This housing closes the front of a car air-conditioning compressor, holds 16 bar of oily gas and carries shaft, pulley and clutch coil. Measured forward from its joint with the cylinder block, the shaft axis carries a 45 × 65 mm thrust bearing seated at 64 mm (4 kN), a 22 × 12 needle bearing from 64, a 28 × 7 lip seal from 77 that needs oil, a coil cup of 40 mm bore and 3.5 mm floor at 73 with a 3 mm pin at (0, −34), and a 35 mm bore, 20 mm wide pulley bearing from 82.5. Piston backs slide at 57 mm radius; seven M6 bolts at 54 mm radius, the first at 70°, seat at 68; 4 mm dowels enter at (0, −67.5) and (66, 0); an M4 screw holds a plug at (−20, 63); and two crosswise M8 engine bolts run 43 mm forward at y ±65.5, clamped from x −49.5 to 24.5. We need 500,000 a year.

I die-cast it in A380 and turn the seats from both ends. The chamber's radius is 57.5 mm, which gives the piston backs 0.5 mm. Away from the engine bolts' holes, the chamber's round wall is thinnest at the joint, with 4.7 mm: 1.6 MPa × 57.5 / 4.7 = 20 MPa of hoop stress.

The bolts run through the chamber, so each has its own flat, sealable seat in the front wall, with a rib on either side inside.

The nose steps down from 40 to 35 mm. Coil and pulley bearing therefore slide on from the front, and each gets a snap-ring groove. The coil's groove has a 15 degree flank, so that its ring wedges the cup tight.

Oil would not reach the lip seal past the thrust bearing by itself. A groove 4 mm wide behind that bearing leads to a 3.2 mm hole, drilled at 28 degrees to the seal's room.

The engine lugs are 16 mm round on 5 mm webs, cored from both ends and drilled 8.5 mm.

CAD program (CadQuery, mm):

```python
"""Front housing. z = 0 is the joint with the cylinder block, and forward is -z."""

import cadquery as cq
from math import atan2, cos, degrees, radians, sin, tan


def polar(r, angle):
    return r * cos(radians(angle)), r * sin(radians(angle))


CYLINDERS = 7
STEP = 360 / CYLINDERS
GAP_ANGLE = 70  # the first bolt's angle
BOLT_R = 54
BOLT_HOLE = 6.6
BOLTS = [polar(BOLT_R, GAP_ANGLE + k * STEP) for k in range(CYLINDERS)]
DOWEL_SLIP = 4.05
DOWEL_DEPTH = 6
FOOT_EAR = (0, -67.5)
FRONT_DOWELS = [FOOT_EAR, (66, 0)]
STOCK = 0.5
DRAFT = 2
LEAD_IN = 0.5
PITCH = {4: 0.7, 6: 1, 8: 1.25}
BODY_R = 63
MOUNT_X, MOUNT_HOLE = (-49.5, 24.5), 8.5  # both lugs take M8 bolts
CRANK_R, RIB_START, CRANK_L, THRUST_SEAT, BOLT_SEAT, FRONT_L, COIL_SEAT, BEARING_SEAT, NOSE_END = 57.5, 52, 61.5, 64, 68, 68.5, 73, 82.5, 107.5
JOINT_R, COIL_D, NOSE_D, SEAL_D, SEAL_SEAT, SEAL_W = 62.2, 40, 35, 28, 77, 7
OIL_D, OIL_ANGLE, OIL_L, OIL_GROOVE = 3.2, 28, 9, (4, 1.5)  # hole to the shaft seal; width and depth of the groove that feeds it
OIL_HOLE = cq.Location((0, 11.5, -SEAL_SEAT), (1, 0, 0), -OIL_ANGLE)
FRONT_LUG_Y, FRONT_LUG_Z, FRONT_LUG_R = 65.5, -43, 8
COIL_PIN = (0, -34)
COIL_PIN_D = 3
COIL_PIN_DEPTH = 3
PLUG_SCREW = (-20, 63)
PLUG_SEAT = FRONT_L - 0.5
PLUG_THREAD = 8
NEEDLE = (16, 22, 12)
FRONT_THRUST = (45, 65, 5)
PULLEY_BEARING = (NOSE_D, 52, 20)
NEEDLE_SEAT = NEEDLE[1] - 0.03
NOSE_CLIP = (33, 1.5, 41)
SEAL_CLIP = (29.4, 1.2, 23.5)
COIL_CLIP = (36.5, 1.75, 46.3)
BEVEL = 15
BEVEL_W = 2.5
CUP_T = 3.5


def outline(*points):
    """A flat outline through (x, y) or (x, y, corner radius)."""
    sketch = cq.Sketch().polygon([p[:2] for p in (*points, points[0])])
    for x, y, radius in (p for p in points if len(p) > 2 and p[2]):
        sketch = sketch.reset().vertices(cq.selectors.NearestToPointSelector((x, y, 0))).fillet(radius)
    return sketch.reset()


def oblong(x0, x1, y0, y1, radius=0):
    return outline((x0, y0, radius), (x1, y0, radius), (x1, y1, radius), (x0, y1, radius))


def turned(*points):
    """A solid of revolution about z through (r, z) or (r, z, corner radius)."""
    return cq.Workplane("XZ").placeSketch(outline(*points)).revolve(360, (0, 0, 0), (0, 1, 0))


def ring(r0, r1, z0, z1):
    return turned((r0, z0), (r1, z0), (r1, z1), (r0, z1))


def boss(r, z0, z1, angle=DRAFT, edge=0):
    """A round boss that narrows from z0 to z1."""
    return turned((0, z0), (r, z0), (r - abs(z1 - z0) * tan(radians(angle)), z1, edge), (0, z1))


def drafted(sketch, z0, z1, angle=DRAFT, edge=0):
    """A pad that narrows from its outline at z0 to z1."""
    pad = cq.Workplane("XY", origin=(0, 0, z0)).placeSketch(sketch).extrude(z1 - z0, taper=angle)
    if edge:
        pad = pad.faces(">Z" if z1 > z0 else "<Z").edges().fillet(edge)
    return pad


def drilled(d, depth):
    """The room of a drilled hole, from z = 0 down, with its 140 degree point."""
    return turned((0, 0), (d / 2, 0), (d / 2, -depth), (0, -depth - d / 2 * tan(radians(20))))


def tapped(d, depth):
    return ring(0, d / 2, -depth, 0).union(drilled(round(d - PITCH[d], 1), depth + 3 * PITCH[d]))


def reamed(d, depth):
    return ring(0, d / 2, -depth - 0.5, 0).union(drilled(round(d - 0.2, 1), depth + 1.5))


def placed(solid, *places):
    """Copies of a solid, one at each place."""
    return cq.Workplane("XY").pushPoints(places).eachpoint(lambda place: solid.val().moved(place))


def beyond(z, way=1):
    """All that a facing cut at z takes off."""
    return ring(0, 120, z, z + 10 * way)


FLIP = cq.Location((0, 0, 0), (1, 0, 0), 180)
FRONT_LUGS = [cq.Location(cq.Plane((0, side * FRONT_LUG_Y, FRONT_LUG_Z), (0, 1, 0), (1, 0, 0))) for side in (1, -1)]


def lug_cores(way):
    """Pins that core the lugs from one end to the middle."""
    return placed(boss(MOUNT_HOLE / 2 - 0.2, MOUNT_X[way > 0] + way, sum(MOUNT_X) / 2 + way, 1.3, 1), *FRONT_LUGS)


def crank_core():
    """The crank chamber, with a rib on each side of every bolt, and a groove that leads oil in behind the thrust bearing."""
    core = turned((0, STOCK), (CRANK_R - 0.3, STOCK), (CRANK_R - 1, -CRANK_L, 2), (32, -CRANK_L), (32, 0.3 - THRUST_SEAT), (24, 0.3 - THRUST_SEAT), (23.7, -69, 1.5), (18, -69.5, 1.5),
                  (17.7, -73.5, 1.5), (14.5, -73.5, 1.5), (14, 0.3 - THRUST_SEAT), (10.6, 0.3 - THRUST_SEAT), (10.2, -SEAL_SEAT - STOCK), (0, -SEAL_SEAT - STOCK))
    rib = drafted(oblong(-3.4, 6, -2, 2, 1.8), -CRANK_L - 0.5, -RIB_START - 0.5, edge=1)
    ribs = placed(rib, *[cq.Location((0, 0, 0), (0, 0, 1), GAP_ANGLE + k * STEP) * cq.Location((BOLT_R, side * 5.4, 0))
                         for k in range(CYLINDERS) for side in (-1, 1)])
    groove = drafted(oblong(-OIL_GROOVE[0] / 2, OIL_GROOVE[0] / 2, 20, 36.5, 1.8), 1 - CRANK_L, -THRUST_SEAT - OIL_GROOVE[1], 3, 0.5)
    return core.cut(ribs).union(groove)


def front_housing_casting():
    """Crank chamber, nose for the clutch, and two mounting lugs."""
    housing = turned((0, STOCK), (JOINT_R, STOCK), (BODY_R, FRONT_LUG_Z), (BODY_R - 0.5, -FRONT_L, 4), (30.5, -FRONT_L, 1.5), (30, -COIL_SEAT - 0.3),
                     (COIL_D / 2 + 0.8, -COIL_SEAT - 0.3), (COIL_D / 2 + STOCK, -BEARING_SEAT - STOCK), (NOSE_D / 2 + 1, -BEARING_SEAT - STOCK),
                     (NOSE_D / 2 + STOCK, -NOSE_END - STOCK), (0, -NOSE_END - STOCK))
    for (x, y), end in zip([*FRONT_DOWELS, PLUG_SCREW], (STOCK, STOCK, -PLUG_SEAT)):  # ribs for the dowels and the plug's screw
        rib = drafted(oblong(-14, 4.6, -4.4, 4.4, 4.3), FRONT_LUG_Z, end, 1)
        housing = housing.union(placed(rib, cq.Location((x, y, 0), (0, 0, 1), degrees(atan2(y, x)))))
    housing = housing.union(placed(drafted(oblong(-3.8, 3.8, -3.8, 8, 3.7), 1 - FRONT_L, -COIL_SEAT - 0.3), COIL_PIN))  # boss for the pin that keeps the coil from turning
    plan = oblong(MOUNT_X[0] - 0.8, MOUNT_X[1] + 0.8, -80, 80)
    lug_room = drafted(plan, FRONT_LUG_Z, FRONT_LUG_Z + 10).union(drafted(plan, FRONT_LUG_Z, FRONT_LUG_Z - 10))
    lug_l = MOUNT_X[1] - MOUNT_X[0] + 4
    for side in (1, -1):  # crosswise mounting lugs on webs
        lug = (
            cq.Workplane("YZ", origin=(MOUNT_X[0] - 2, 0, 0))
            .moveTo(side * FRONT_LUG_Y, FRONT_LUG_Z).circle(FRONT_LUG_R).extrude(lug_l)
            .moveTo(side * 48, FRONT_LUG_Z).rect(30, 5).extrude(lug_l)
            .intersect(lug_room)
        )
        housing = housing.union(lug)
    return (
        housing.cut(crank_core())
        .cut(boss(SEAL_D / 2 - 0.4, -NOSE_END - STOCK, -SEAL_SEAT - STOCK, 1.5))
        .cut(lug_cores(-1))
        .cut(lug_cores(1))
    )


CRANK_BORE = [(CRANK_R, 0), (CRANK_R, 1.5 - RIB_START), (CRANK_R - 1.5, -RIB_START)]
THRUST_BORE = [(FRONT_THRUST[1] / 2 + 0.1, 1 - CRANK_L), (FRONT_THRUST[1] / 2 + 0.1, -THRUST_SEAT), (NEEDLE[1] / 2 - 1, -THRUST_SEAT)]
NOSE_BORE = [(SEAL_D / 2 + LEAD_IN, -NOSE_END), (SEAL_D / 2, 1 - NOSE_END), (SEAL_D / 2, -SEAL_SEAT), (NEEDLE_SEAT / 2, -SEAL_SEAT), (NEEDLE_SEAT / 2, 1 - THRUST_SEAT)]
NOSE = [(NOSE_D / 2 - 0.5, -NOSE_END), (NOSE_D / 2, 0.5 - NOSE_END), (NOSE_D / 2, -BEARING_SEAT), (COIL_D / 2, -BEARING_SEAT), (COIL_D / 2, -COIL_SEAT), (39, -COIL_SEAT)]
NOSE_GROOVES = [(NOSE_CLIP, -BEARING_SEAT - PULLEY_BEARING[2], NOSE_D / 2), (SEAL_CLIP, -SEAL_SEAT - SEAL_W, SEAL_D / 2)]


def coil_ring(r0, r1, lift=0):
    """The bevelled ring's section between two radii, from the cup's floor forward. With a lift it is the groove, which runs in under the cup."""
    root, t = COIL_CLIP[0] / 2, COIL_CLIP[1]
    return [(r1, lift), (r0, lift), (r0, (root + BEVEL_W - r0) * tan(radians(BEVEL)) - t), (root + BEVEL_W, -t), (r1, -t)]


COIL_GROOVE = [(r, z - COIL_SEAT - CUP_T) for r, z in coil_ring(COIL_CLIP[0] / 2, COIL_CLIP[2] / 2, 0.45)]

housing = front_housing_casting().cut(beyond(0)).cut(beyond(-NOSE_END, -1))
for bore in (CRANK_BORE, THRUST_BORE, NOSE_BORE):
    housing = housing.cut(turned((0, bore[0][1]), *bore, (0, bore[-1][1])))
housing = housing.cut(turned(*NOSE, (NOSE[-1][0], -NOSE_END)))
for (d, t, _), z, r in NOSE_GROOVES:
    housing = housing.cut(ring(d / 2, r, z - t - 0.1, z))
bolt_room = ring(0, BOLT_HOLE / 2, -FRONT_L, 2 - RIB_START).union(ring(0, 7, -FRONT_L, -BOLT_SEAT))
housing = (
    housing.cut(turned(*COIL_GROOVE))
    .cut(placed(ring(0, OIL_D / 2, -2, OIL_L), OIL_HOLE))
    .cut(placed(bolt_room, *BOLTS))
    .cut(placed(reamed(DOWEL_SLIP, DOWEL_DEPTH), *FRONT_DOWELS))
    .cut(placed(reamed(COIL_PIN_D - 0.02, COIL_PIN_DEPTH), cq.Location((*COIL_PIN, -COIL_SEAT)) * FLIP))
    .cut(placed(tapped(4, PLUG_THREAD), cq.Location((*PLUG_SCREW, -PLUG_SEAT)) * FLIP))
)
for x, way in zip(MOUNT_X, (-1, 1)):
    housing = housing.cut(placed(ring(0, FRONT_LUG_R + 0.5, x, x + 2 * way), *FRONT_LUGS))
housing = housing.cut(placed(ring(0, MOUNT_HOLE / 2, *MOUNT_X), *FRONT_LUGS))

result = housing
```
